- Job: end wall of a drone's tail cone, to which the pusher motor's mount is screwed.
- Datum: motor axis, z up.
- Foam body: ends in a rounded square, 56 wide, from z −28 to 27. The wall is glued on its end face, which is only a rim: inside it the foam is open, 44 square about the axis and 9 deep, with room for the inserts' flanges.
- Motor mount: 46 mm square, four M3 screws at x ±18, z ±18. They enter bought knurled inserts, barrel 4.5 × 4 mm, flange 7 mm on the inner side.
- Tail frame: a horizontal plate 24 wide and 3 thick, underside at z −18, ends in this wall.
- Three motor leads, each 4.2 mm, pass through side by side, 4.6 apart, centred at z 20.
- Loads: 1.0 N·m of torque; thrust below 56 N, pressing the mount against the wall.
- Mass this far aft has to be balanced in the nose.
- 400 a year.

Thrust presses this wall against the foam, so it mainly spreads load. The torque puts only 1.0 / (4 × 0.0255) = 10 N on each screw. Plywood, cut by laser and painted, is enough, and light where weight counts double.

I make it 4 mm thick to match the insert's barrel. The screw then clamps metal to metal, and the wood cannot creep and loosen it. The insert holes are 4.8 mm, with room for glue.

The outline is 52 × 51 with 10 mm corners, inside the body all round. A slot of 24.3 × 3.3 takes the tail frame and ties the two together. One window, 20 wide and narrowing to 15 at the top, lets the leads through and removes wood from the middle. It leaves 3 mm at the upper edge, the thinnest place, but the screws stand well to either side of it.

The model, in FreeCAD:

```python
"""Firewall, drawn where it stands in the drone: y aft, z up. The motor axis is at x = 0, z = 196, and the rear face at y = 1140."""

import FreeCAD as App
import Part
from FreeCAD import Vector

LENGTH = 1140
PLY, FIREWALL_T, SLOT_PLAY = 3, 4, 0.3
INSERT_D = 4.5
TAIL_FRAME_Z = 178
TAIL_FRAME = [(29, 985, 4), (24, 1122), (12, 1126), (12, LENGTH)]
PUSHER_Z = 196
MOUNT_W = 46
MOUNT_SCREW = 18
PHASE_NOTCH = (20, 15)

FRONT = LENGTH - FIREWALL_T
AFT = Vector(0, 1, 0)


def edges_along_y(shape, above=0):
    """The edges that run through the thickness, higher than above."""
    return [e for e in shape.Edges if abs(e.Length - FIREWALL_T) < 1e-6 and e.CenterOfMass.z > above]


width, height = MOUNT_W + 6, MOUNT_W + 5
wall = Part.makeBox(width, FIREWALL_T, height, Vector(-width / 2, FRONT, PUSHER_Z - height / 2))
wall = wall.makeFillet(10, edges_along_y(wall))

screws = [
    Part.makeCylinder((INSERT_D + SLOT_PLAY) / 2, FIREWALL_T, Vector(x, FRONT, PUSHER_Z + z), AFT)
    for x in (-MOUNT_SCREW, MOUNT_SCREW)
    for z in (-MOUNT_SCREW, MOUNT_SCREW)
]

half = [(10, TAIL_FRAME_Z + 1), (10, PUSHER_Z + 12), (PHASE_NOTCH[1] / 2, PUSHER_Z + PHASE_NOTCH[0] + 2.5)]
corners = half + [(-x, z) for x, z in half[::-1]]
points = [Vector(x, FRONT, z) for x, z in corners]
window = Part.Face(Part.makePolygon(points + points[:1])).extrude(AFT * FIREWALL_T)
window = window.makeFillet(1.5, edges_along_y(window, PUSHER_Z + PHASE_NOTCH[0]))

slot_w, slot_h = 2 * TAIL_FRAME[-1][0] + SLOT_PLAY, PLY + SLOT_PLAY
slot = Part.makeBox(slot_w, FIREWALL_T, slot_h, Vector(-slot_w / 2, FRONT, TAIL_FRAME_Z + PLY / 2 - slot_h / 2))

for tool in [*screws, window, slot]:
    wall = wall.cut(tool)

result = wall.removeSplitter()
Part.show(result)
```
